A coloured fin runs over the top of each of a toy robot's shoulders; please design it as one piece that serves left and right. The shoulder shell is split into front and rear halves on an upright plane, and its ridge there is an arc of about 36.5 mm radius. Take the arc's centre as datum, with positions as (outward, up) in mm.

The shells leave a slot 3.1 mm wide through the ridge, from 13.9 inward to 7.7 outward; below it they are hollow. Two 4 mm pegs cross the split at (-9.5, 28.2) and (3.5, 29.2), between shoulders 3.1 apart.

The fin is metallic pink on a white shell. Children will pick at it, so it must not come off while the shell is closed. 200,000 a year.

A separate fin can be sprayed before assembly, so the white shell needs no mask. It is injection-moulded ABS.

The visible part is an arc 9 mm wide and 4.2 mm high, spanning 73°. Its inner radius is 37 mm, so it sits just clear of the ridge and does not hold the shells apart. The two long outer edges are rounded for fingers. Cut off flat, the arc would have sharp edges across both its ends, where children will pick, so these have a radius of 0.5 mm. Only the ends' lower edges stay plain: they lie 0.5 mm over the ridge, where a radius would give a nail a way in.

A flat lug, 3 mm thick, drops from the arc into the 3.1 mm slot. It has two 4.15 mm holes for the 4 mm pegs. Once the shells close, the pegs hold it with no glue and no screw of its own.

Everything is symmetric about the split plane. Turned round, the same piece fits the other shoulder, and the tool parts on that plane without side cores.

The model, in build123d:

```python
"""Crest. X runs outward and Y up; the arc's centre, the datum, lies at (65.5, 230.3). Z runs out of the split plane, and is the height in the functions below."""

import math
from build123d import *

C = "curve"


def polar(at, radius, angle):
    return at[0] + radius * math.cos(math.radians(angle)), at[1] + radius * math.sin(math.radians(angle))


DRAFT = 1.0
FIT = 0.15
TALL = 45
DOWEL_D = 4
LUG_T = 1.5
CREST_DOWELS = ((56, 258.5), (69, 259.5))
CREST_CENTRE, CREST_R, CREST_H, CREST_W, CREST_ANGLES = (65.5, 230.3), 37, 4.2, 9, (53, 126)
END_R = 0.5  # of the edges across the arc's ends


def outline(points, z=0, grow=0):
    """The closed wire through these points at height z, moved outward by grow."""
    flat = [Vector(p[0], p[1], z) for p in points]
    turn = math.copysign(1, sum(a.X * b.Y - b.X * a.Y for a, b in zip(flat, flat[1:] + flat[:1])))
    moved = []
    for before, here, after in zip(flat[-1:] + flat, flat, flat[1:] + flat[:1]):
        a, b = (Vector(d.Y, -d.X).normalized() * turn for d in (here - before, after - here))
        moved.append(here + (a + b) * (grow / max(1 + a.dot(b), 0.3)))
    corners = [k for k, p in enumerate(points) if C not in p]
    with BuildLine() as line:
        for first, last in zip(corners, corners[1:] + [corners[0] + len(points)]):
            run = [moved[k % len(points)] for k in range(first, last + 1)]
            Line(*run) if len(run) == 2 else Spline(*run)
    return Wire(line.edges())


def prism(points, z0=0, z1=TALL, grow=0, draft=DRAFT, level=None):
    """An outline drawn from z0 to z1. It has its size at level, and narrows upward by draft."""
    lean = lambda z: grow - (z - (z0 if level is None else level)) * math.tan(math.radians(draft))
    return Solid.make_loft([outline(points, z, lean(z)) for z in (z0, z1)], ruled=True)


def turned(profile, at=(0, 0)):
    """A profile of (radius, z), revolved about the upright through at."""
    with BuildPart() as piece:
        with BuildSketch(Plane.XZ):
            add(Face(outline(profile)))
        revolve(axis=Axis.Z)
    return piece.part.solid().moved(Pos(*at))


def peg(at, d, z0, z1=TALL, draft=0):
    """A round pin or hole, d across at z0, that narrows upward by draft."""
    return turned(((0, z0), (d / 2, z0), (d / 2 - (z1 - z0) * math.tan(math.radians(draft)), z1), (0, z1)), at)


def lug(points, holes, d=DOWEL_D + FIT):
    """A flat lug on the parting."""
    return prism(points, 0, LUG_T).cut(*(peg(at, d, -1, 3) for at in holes))


def crest_fin():
    (x0, y0), (x1, y1) = CREST_DOWELS
    return (x0 - 4, y0 - 3.7), (x0 + 2, y0 - 3.7), (x1 + 4, y1 - 3.7), polar(CREST_CENTRE, CREST_R + 2, 79), polar(CREST_CENTRE, CREST_R + 2, 95), polar(CREST_CENTRE, CREST_R + 2, 110.5)


first, last = CREST_ANGLES
half = CREST_W / 2
profile = ((CREST_R, 0), (CREST_R + CREST_H, 0), (CREST_R + CREST_H - 0.2, half - 2), (CREST_R + CREST_H - 1.19, half - 0.16, C), (CREST_R + CREST_H - 2, half), (CREST_R + 0.1, half))  # the curve runs smoothly into both flats, so that the ends' radius can follow it
wedge = (CREST_CENTRE, polar(CREST_CENTRE, 60, first), polar(CREST_CENTRE, 60, 90), polar(CREST_CENTRE, 60, last))
with BuildPart() as crest:
    add(turned(profile, CREST_CENTRE) & prism(wedge, 0, CREST_W))
    # The edges across both ends, without those on the split plane and the underside
    fillet([edge for edge in crest.edges() if edge.length < CREST_W and (edge @ 0.5).Z > 0.1 and math.dist(tuple(edge @ 0.5)[:2], CREST_CENTRE) > CREST_R + 0.5], END_R)
    add(lug(crest_fin(), CREST_DOWELS))
    mirror(about=Plane.XY)

result = crest.part
```
